- Softens the end stop of a turning body on a tabletop robot.
- Fits on a fixed upright steel pin, 6 mm across, with a 0.6 mm chamfer at its free tip. Take the tip as datum.
- Two plastic lugs on the body swing against the pin, one from each side. They reach from above the tip down to 5.5 mm below it.
- At the end of normal travel a lug's face is 8.8 mm from the pin's axis. The buffer must be at least 2 mm clear of it there.
- Worst blow: 188 N sideways, when someone twists the body by hand.
- It must stay put without attention for years, indoors.
- 3,000 a year.

The lug may come from either side, so a plain round sleeve is right: it has no angle to set. I cut it from rubber tube, which needs no mould.

The bore is 5.6 mm on a 6 mm pin. That stretch grips the pin, so no glue or groove is needed. The outside is 9 mm, about 9.25 once stretched, which leaves 4.2 mm to the lug at the end of normal travel.

The length is 5 mm. Set just below the pin's chamfer, the sleeve covers almost the whole height at which the lug meets the pin. At 188 N the wall, 1.6 mm thick on the pin, is squeezed hard and the steel pin takes the load; the rubber only has to take the knock out of it.

CAD program (OpenSCAD, mm):

```openscad
// Stop buffer. z points up from its lower end, which sits 5.6 mm below the pin's tip.

$fn = 96;

BUFFER_D = 9;
BUFFER_BORE = 5.6;
BUFFER_L = 5;
eps = 0.01;

difference() {
    cylinder(d = BUFFER_D, h = BUFFER_L);
    translate([0, 0, -eps])
        cylinder(d = BUFFER_BORE, h = BUFFER_L + 2 * eps);
}
```
